Design the front bracket of an 8 N m servo motor, which mounts the motor and holds its front bearing. From the mounting face, on the shaft's axis, it needs a 110 h7 pilot 6 mm high, housing a 66 x 6 mm seal; four 9 mm holes on a 145 mm circle at 45°, with M8 heads on the motor side; a 52 x 15 mm bearing from 5.5 to 20.5 mm behind the face, entering from the rear and clamped by a plate with four M3 threads on a 58 mm circle, screwed from the front; and, at 29.5 mm, an octagonal stator 129 mm across flats, its coil ends reaching 11.5 mm forward between 74 and 116 mm diameter. Four M5 tie bolts on a 127 mm circle, from 67.5°, have sunk heads, and two run inside 7 mm locating pins that stand 6 mm out of the stator; loads are 1,190 N radial, 200 N axial and 32 N m, in coolant splash, for 20,000 a year.

Bearing, seal, pilot and stator must share one axis, and 20,000 a year pays for a die, so this is an A380 die casting with its fits turned. Pilot and seal bore are cut from the front; the bearing seat follows from the rear, located on that pilot.

A 65 mm hub carries the bearing, and eight 3 mm ribs tie it to the outer wall. A lip of 46 mm bore stops the bearing going forward. The hub ends 0.25 mm short of the bearing's rear face, so the plate clamps the ring and not the hub.

The coil ends get an octagonal room 121 mm across flats, leaving a joint face 3.2 mm wide at the flats. The flange is 6.5 mm thick, with bosses to 12 mm under the M8 heads. Recesses 6.5 mm deep sink the 5 mm tie-bolt heads. Only 1.3 mm remains between the M3 holes and the bearing seat.

The model, in CadQuery:

```python
"""Front bracket."""

import math
import cadquery as cq

BODY_CORNER_R = 5
FRONT_LENGTH = 29.5
SEAM = 0.6                                               # chamfer on each bracket's joint face
ROOM, ROOM_CORNER_R = 121, 8                             # octagonal room for the coil ends, across flats
STOCK = 0.5                                              # on faces that are machined after die casting
DRAFT, CORE_DRAFT, ROOM_DRAFT = 1.5, 2.5, 1.4
WALL = 5
CAST_R = 1.5                                             # inside corners of castings
LEAD_IN = 0.5
TIE_PCD = 127
TIE_ANGLE = 67.5
TIE_RECESS_D, TIE_RECESS = 9.5, 6.5
COLUMN_D = 10.4
SLEEVE_D = 7
SLEEVE_SEAT, SLEEVE_MOUTH = 6.5, 7.6
CLEARANCE = {3: 3.4, 4: 4.5, 5: 5.5}
FLANGE, FLANGE_CLIP, FLANGE_T, FLANGE_EDGE = 130, 14, 6.5, 0.5
MOUNT_PCD, MOUNT_D, MOUNT_MOUTH = 145, 9, 11.4
MOUNT_BOSS_D, MOUNT_BOSS_T = 22, 12
PILOT_D, PILOT_H = 109.98, 6
UNDERCUT_R, UNDERCUT_DEPTH, UNDERCUT_W = 0.4, 0.3, 2.5    # DIN 509 E at the pilot's root, so that the flange seats
FRONT_FLATS = (129.4, 128.6)                              # behind the flange and at the stack
SEAL_D = 66
SEAL_T = 6
SEAL_SUNK = 0.2
FRONT_BEARING = (25, 52, 15, 33.6)                        # 6205: bore, outside, width, inner ring
FRONT_BEARING_Z = -20.5
FRONT_LIP_D, FRONT_LIP_T, FRONT_HUB_D = 46, 4, 65
RIB_T, RIB_Z, RIBS = 3, -12, 8
TIE_BOSS_D = 15
PLATE_PCD = 58
PLATE_GAP = 0.25                                          # lets the plate bear on the narrowest ring
HEAD_ROOM_D, HEAD_RECESS_D, HEAD_RECESS = 65, 6, 2        # for the plate's screws, behind the seal
FRONT_LIP_Z = FRONT_BEARING_Z + FRONT_BEARING[2]
HEAD_FLOOR_Z, HUB_END_Z = FRONT_LIP_Z + FRONT_LIP_T, FRONT_BEARING_Z + PLATE_GAP
FOOT_R = 0.8


def lean(height, angle=DRAFT):
    return height * math.tan(math.radians(angle))


def octagon(flats, z=0, corner=BODY_CORNER_R):
    outline = cq.Sketch().regularPolygon(flats / 2 / math.cos(math.pi / 8), 8, 22.5).vertices().fillet(corner).reset()
    return outline.moved(cq.Location((0, 0, z)))


def outline_of(points):
    """A face through corners (u, v) or (u, v, radius)."""
    face = cq.Sketch().polygon([p[:2] for p in [*points, points[0]]])
    for p in points:
        if len(p) > 2:
            face = face.reset().vertices(cq.selectors.NearestToPointSelector((p[0], p[1], 0))).fillet(p[2])
    return face.reset()


def section(points):
    """Half a section, (r, z) or (r, z, radius), revolved about Z."""
    return cq.Workplane("XZ").placeSketch(outline_of(points)).revolve(360, (0, 0, 0), (0, 1, 0))


def loft(*sections):
    return cq.Workplane().placeSketch(*sections).loft(ruled=True)


def ring(body, radius, count, angle=0):
    """Copies of a body round Z, each turned outward."""
    body = body.translate((radius, 0, 0))
    copies = [body.rotate((0, 0, 0), (0, 0, 1), angle + 360 * k / count).val() for k in range(count)]
    return cq.Workplane(obj=cq.Compound.makeCompound(copies))


def sleeve_seat():
    """A reamed counterbore from z = 0 downward."""
    size = SLEEVE_D
    return section([(0, 0), (SLEEVE_MOUTH / 2, 0), (size / 2, (size - SLEEVE_MOUTH) / 2), (size / 2, -SLEEVE_SEAT), (SLEEVE_D / 2 - 0.1, -SLEEVE_SEAT),
                    (SLEEVE_D / 2 - 0.1, -SLEEVE_SEAT - 0.5), (0, -SLEEVE_SEAT - 0.5)])


def room(mouth_z, floor_z, angle):
    """The octagonal room in a bracket, round the four columns of the tie bolts."""
    taper = lean(abs(floor_z - mouth_z), ROOM_DRAFT)
    plans = []
    for z, inset in ((mouth_z, 0), (floor_z, taper)):
        plan = (
            octagon(ROOM - 2 * inset, corner=ROOM_CORNER_R)
            .parray(TIE_PCD / 2, angle, 360, 4)
            .circle(COLUMN_D / 2 + inset, mode="s")
            .reset()
            .vertices()
            .filter(lambda v: abs((math.degrees(math.atan2(v.Y, v.X)) - angle + 45) % 90 - 45) < 10)
            .fillet(3)
            .reset()
        )
        plans.append(plan.moved(cq.Location((0, 0, z))))
    return loft(*plans).faces(">Z").edges().fillet(CAST_R)


def boss(diameter, height, taper):
    """A cast boss on z = 0, with a fillet at its foot."""
    r = diameter / 2
    return section([(0, -1), (r + FOOT_R, -1), (r + FOOT_R, 0), (r, 0, FOOT_R), (r - lean(height, taper), height), (0, height)])


def core_pin(*steps):
    """A pin of the die through (diameter, z)."""
    return section([(0, steps[0][1]), *((d / 2, z) for d, z in steps), (0, steps[-1][1])])


def flange_outline(size, z):
    half, clip = size / 2, FLANGE_CLIP - 0.3 * (FLANGE - size)
    side = [(half, clip - half), (half, half - clip), (half - clip, half), (clip - half, half)]
    return outline_of(side + [(-x, -y) for x, y in side]).moved(cq.Location((0, 0, z)))


def front_casting():
    """As die-cast: parted behind the flange's edge chamfer, with stock on the faces and in the bores."""
    end, hub_end, pilot_r = -FRONT_LENGTH - STOCK, HUB_END_Z - STOCK, PILOT_D / 2
    casting = loft(flange_outline(FLANGE - 2 * (FLANGE_EDGE + STOCK), STOCK), flange_outline(FLANGE, -FLANGE_EDGE),
                   flange_outline(FLANGE - 2 * lean(FLANGE_T), -FLANGE_T))
    casting = casting.union(loft(octagon(FRONT_FLATS[0], -FLANGE_T), octagon(FRONT_FLATS[1], SEAM - FRONT_LENGTH),
                                 octagon(FRONT_FLATS[1] - 2 * (SEAM + STOCK), end, BODY_CORNER_R - SEAM - STOCK)))
    casting = casting.union(boss(2 * (pilot_r + STOCK + lean(PILOT_H, 4)), PILOT_H, 4).translate((0, 0, STOCK)))
    casting = casting.union(corner_bosses())
    # Room for the coil ends, the hub in it, ribs and seats for the tie bolts' heads
    seal_hub_r, floor = SEAL_D / 2 + WALL - 0.5, PILOT_H - WALL
    casting = casting.cut(room(end, -WALL, TIE_ANGLE))
    casting = casting.cut(section([(0, -WALL - 2), (pilot_r - 2, -WALL - 2), (pilot_r - 2, -WALL), (pilot_r - WALL + 1, -WALL, CAST_R),
                                   (pilot_r - WALL + 0.5, floor, CAST_R), (0, floor)]))
    casting = casting.union(section([(0, floor + 1), (seal_hub_r + 3, floor + 1), (seal_hub_r + 3, floor), (seal_hub_r, floor, CAST_R),
                                     (seal_hub_r - 0.4, -WALL + 0.5, 2.5), (FRONT_HUB_D / 2 + 0.6, -WALL + 0.5, 1),
                                     (FRONT_HUB_D / 2, hub_end), (0, hub_end)]))
    casting = casting.union(ring(front_rib(), 0, RIBS))
    seat_top, seat_h = -WALL + 1, TIE_RECESS + 4 - WALL + 1
    seat = section([(0, seat_top), (TIE_BOSS_D / 2, seat_top), (TIE_BOSS_D / 2 - lean(seat_h, CORE_DRAFT), seat_top - seat_h), (0, seat_top - seat_h)])
    within = cq.Workplane().placeSketch(octagon(ROOM + 3, seat_top - seat_h - 1)).extrude(seat_h + 2)
    casting = casting.union(ring(seat, TIE_PCD / 2, 4, TIE_ANGLE).intersect(within))
    # Cored bores and mounting holes
    seal_r, seat_r, lip_r = SEAL_D / 2 - STOCK, FRONT_BEARING[1] / 2 - STOCK, FRONT_LIP_D / 2 - STOCK
    casting = casting.cut(section([(0, PILOT_H + 1), (seal_r + 0.1, PILOT_H + 1), (seal_r - 0.4, HEAD_FLOOR_Z + STOCK, 0.8), (lip_r + 0.2, HEAD_FLOOR_Z + STOCK),
                                   (lip_r - 0.2, FRONT_LIP_Z - STOCK), (seat_r - 0.4, FRONT_LIP_Z - STOCK, 0.8), (seat_r + 0.25, hub_end - 1), (0, hub_end - 1)]))
    mount_core = core_pin((MOUNT_D - 0.6, -MOUNT_BOSS_T), (MOUNT_D - 0.6 - 2 * lean(MOUNT_BOSS_T + STOCK, CORE_DRAFT), STOCK))
    casting = casting.cut(ring(mount_core, MOUNT_PCD / 2, 4, 45))
    tie_core = core_pin((TIE_RECESS_D - 0.6, STOCK), (TIE_RECESS_D - 1.2, STOCK - TIE_RECESS), (CLEARANCE[5] - 1.5, STOCK - TIE_RECESS),
                        (CLEARANCE[5] - 0.3, end + SLEEVE_SEAT), (SLEEVE_D - 1.1, end + SLEEVE_SEAT), (SLEEVE_D - 0.5, end))
    return casting.cut(ring(tie_core, TIE_PCD / 2, 4, TIE_ANGLE))


def corner_bosses():
    """Round pads behind the mounting holes, cut off with the flange's corners."""
    size, r = FLANGE - 2 * lean(FLANGE_T), MOUNT_BOSS_D / 2
    pad = section([(0, -FLANGE_T), (r, -FLANGE_T), (r - lean(MOUNT_BOSS_T - FLANGE_T, 4), -MOUNT_BOSS_T), (0, -MOUNT_BOSS_T)])
    return (
        ring(pad, MOUNT_PCD / 2, 4, 45)
        .intersect(loft(flange_outline(size - 0.4, -FLANGE_T), flange_outline(size - 1.2, -MOUNT_BOSS_T)))
        .edges("<Z")
        .fillet(1)
    )


def front_rib():
    """From the hub to the wall."""
    top = PILOT_H - WALL + 1
    return (
        cq.Workplane("YZ", origin=(FRONT_HUB_D / 2 - 2, 0, 0))
        .polyline([(RIB_T / 2 + lean(top - RIB_Z), top), (-RIB_T / 2 - lean(top - RIB_Z), top), (-RIB_T / 2, RIB_Z), (RIB_T / 2, RIB_Z)])
        .close()
        .extrude((ROOM - FRONT_HUB_D) / 2 + 3)
        .cut(cq.Workplane(origin=(PILOT_D / 2 - 2, 0, -2)).box(20, 10, 10, centered=(False, True, False)))
    )


def pilot_profile():
    r, root_r = PILOT_D / 2, PILOT_D / 2 - UNDERCUT_DEPTH
    return [(r - LEAD_IN, PILOT_H), (r, PILOT_H - LEAD_IN), (r, UNDERCUT_W), (root_r, UNDERCUT_W - UNDERCUT_DEPTH / lean(1, 15)), (root_r, 0, UNDERCUT_R),
            (MOUNT_PCD / 2 + 12, 0)]


def seal_bore_profile():
    """Seal bore, room for the screws' heads and the lip's bore, from the front."""
    seal_r, seal_z = SEAL_D / 2, PILOT_H - SEAL_SUNK - SEAL_T
    return [(seal_r + LEAD_IN, PILOT_H), (seal_r, PILOT_H - LEAD_IN), (seal_r, seal_z), (HEAD_ROOM_D / 2, seal_z), (HEAD_ROOM_D / 2, HEAD_FLOOR_Z),
            (FRONT_LIP_D / 2, HEAD_FLOOR_Z), (FRONT_LIP_D / 2, FRONT_LIP_Z - 1)]


def front_seat_profile():
    """End of the hub, bearing seat and lip, from the rear: the bearing comes in on the rotor."""
    hub_r, seat_r = FRONT_HUB_D / 2 + 1, FRONT_BEARING[1] / 2
    return [(hub_r, HUB_END_Z - 1), (hub_r, HUB_END_Z), (seat_r + LEAD_IN, HUB_END_Z), (seat_r, HUB_END_Z + 2 * LEAD_IN), (seat_r, FRONT_LIP_Z),
            (FRONT_LIP_D / 2 - 1, FRONT_LIP_Z)]


bracket = front_casting()
face = pilot_profile()
bracket = bracket.cut(section([(0, PILOT_H), *face, (face[-1][0], PILOT_H + 2), (0, PILOT_H + 2)]))
for bore in (seal_bore_profile(), front_seat_profile()):
    bracket = bracket.cut(section([(0, bore[0][1]), *bore, (0, bore[-1][1])]))
bracket = bracket.cut(cq.Workplane(origin=(0, 0, -FRONT_LENGTH - 5)).box(2 * FLANGE, 2 * FLANGE, 5, centered=(True, True, False)))
bracket = (
    bracket.copyWorkplane(cq.Workplane("XY"))
    .polarArray(MOUNT_PCD / 2, 45, 360, 4)
    .cskHole(MOUNT_D, MOUNT_MOUTH, 90, MOUNT_BOSS_T + 1)
)
bracket = (
    bracket.copyWorkplane(cq.Workplane("XY"))
    .polarArray(TIE_PCD / 2, TIE_ANGLE, 360, 4)
    .cboreHole(CLEARANCE[5], TIE_RECESS_D, TIE_RECESS, FRONT_LENGTH + 1)
)
bracket = (
    bracket.copyWorkplane(cq.Workplane("XY", origin=(0, 0, HEAD_FLOOR_Z)))
    .polarArray(PLATE_PCD / 2, 45, 360, 4)
    .cboreHole(CLEARANCE[3], HEAD_RECESS_D, HEAD_RECESS, HEAD_FLOOR_Z - HUB_END_Z + 1)
)
seat = sleeve_seat().rotate((0, 0, 0), (1, 0, 0), 180).translate((0, 0, -FRONT_LENGTH))
bracket = bracket.cut(ring(seat, TIE_PCD / 2, 4, TIE_ANGLE))

result = bracket
```
